- Props the two thin skins of a drone's wing apart near the trailing edge, inboard of the aileron.
- Datum: the wing's root, on the chord plane; x outboard.
- It stands lengthwise, 54.5 mm ahead of the trailing edge.
- Ends at two 3 mm ribs whose middles are at x = 140 and 398.5.
- Crosses a third 3 mm rib at x = 280, which has a slot 5.1 mm wide and 8 mm deep from the top. The web drops into it.
- Room between the skins: about 15 mm at the inner end, 14 at the outer.
- Air load about 0.75 kPa on each skin. It must weigh next to nothing.
- 300 a year.

The load is slight: 0.75 kPa over a strip some 55 mm wide is 41 N per metre. What counts is that both skins are held at the right distance, so that they cannot dimple. Rigid foam does this at very little weight and bonds to both skins over its full thickness of 5 mm.

The web is 255.3 mm long, which leaves 0.1 mm at each end rib. Its edges follow the skins and taper with the wing. Their height is taken at the thinner side of the web, because the skins close toward the trailing edge and a taller web would push them apart. The edges are cut square, so the gap to the skins grows from 0.1 mm at the rear to 0.9 mm at the front under the upper skin, and to 0.6 mm over the lower one. A gap-filling acrylic glue must fill it, or only the rear of each edge will hold.

One slot, 3.1 mm wide and open at the bottom, straddles the middle rib. It leaves nearly 8 mm of foam above, to fill the rib's own slot. A laser cuts the outline and slot in one pass.

The model, in CadQuery:

```python
"""Tail web, drawn flat: x runs outboard from the wing's root, y up from the chord plane, and z = 0 is the middle of its thickness."""

import math
import cadquery as cq

TRAILING_Y = 198
SEAM = 0.09  # each half shell stands this far off the parting plane, for the glue
GLUE = 0.08  # bond line round ribs and frames
FIT = 0.1  # play of slots and bonded bores
PLY = 3  # ribs, frames and floors
PANEL = 1044
WING_WALL = 1.0
WING_ROOT, WING_TIP = (-142, 28, 17), (-32, 15, 9)  # leading edge, height, depth
WEB_T, WEB_LAP = 5, 8
AILERON, AILERON_MID = 600, 701.5
WING_RIB_XS = dict(pin=140, sleeve=280, middle=840)
FLAP_GAP = 1.5


def steps(start, end, count):
    return [start + (end - start) * k / count for k in range(count + 1)]


def halving(test, low=0.0, high=1.0):
    """Where test turns false between low and high."""
    for _ in range(26):
        low, high = ((low + high) / 2, high) if test((low + high) / 2) else (low, (low + high) / 2)
    return low


def wing_row(x):
    return [a + (b - a) * x / PANEL for a, b in zip(WING_ROOT, WING_TIP)]


def wing_top(x):
    return wing_row(x)[0] + WING_WALL, TRAILING_Y - 2 * WING_WALL, wing_row(x)[1] - WING_WALL, 1 / 3


def wing_belly(x):
    return wing_row(x)[0] + WING_WALL, TRAILING_Y - 2 * WING_WALL, wing_row(x)[2] - WING_WALL, 1 / 3


def skin_point(shape, x, t, out=0.0):
    """y and z in the section at x, from leading edge (t = 0) to trailing edge (t = 1), out from the shape along its normal."""
    def on(x, t):
        front, back, high, crest = shape(x)
        lean = 1.5 - 0.5 / crest
        stretch = (1 - lean) / (1 - lean * t * t)
        return front + (back - front) * t * t, 2.6 * high * t * math.sqrt(stretch) * (1 - t * t * stretch)

    (y, z), a, b, c, d = on(x, t), on(x, t - 0.001), on(x, t + 0.001), on(x - 0.5, t), on(x + 0.5, t)
    length = math.dist(a, b)
    ny, nz = (a[1] - b[1]) / length, (b[0] - a[0]) / length
    reach = out * math.hypot(1, (d[0] - c[0]) * ny + (d[1] - c[1]) * nz)
    return y + ny * reach, z + nz * reach


def skin_z(shape, x, y, out=0.0):
    return skin_point(shape, x, halving(lambda t: skin_point(shape, x, t, out)[0] < y), out)[1]


RIB_XS = dict(WING_RIB_XS, inner=AILERON_MID - (AILERON / 2 + FLAP_GAP + PLY / 2))

y, last = 143.5, "inner"  # y, and the rib where the web ends
xs = steps(RIB_XS["pin"] + PLY / 2 + FIT, RIB_XS[last] - PLY / 2 - FIT, 6)
upper, lower = ([(x, way * min(skin_z(shape, x, y + d, SEAM - GLUE) for d in steps(-WEB_T / 2, WEB_T / 2, 2))) for x in xs]
                for shape, way in ((wing_top, 1), (wing_belly, -1)))

# Half the thickness, mirrored about the middle plane once slotted
web = (
    cq.Workplane("XY")
    .moveTo(*lower[0])
    .spline(lower[1:], includeCurrent=True)
    .lineTo(*upper[-1])
    .spline(upper[-2::-1], includeCurrent=True)
    .close()
    .extrude(WEB_T / 2)
)

# A slot from below for each rib that the web passes
for x in RIB_XS.values():
    if RIB_XS["pin"] < x < RIB_XS[last]:
        z = skin_z(wing_top, x, y) - WEB_LAP
        web = web.cut(cq.Workplane("XY").box(PLY + FIT, 100, 2 * WEB_T).translate((x, z - 50, 0)))

result = web.mirror("XY", union=True)
```
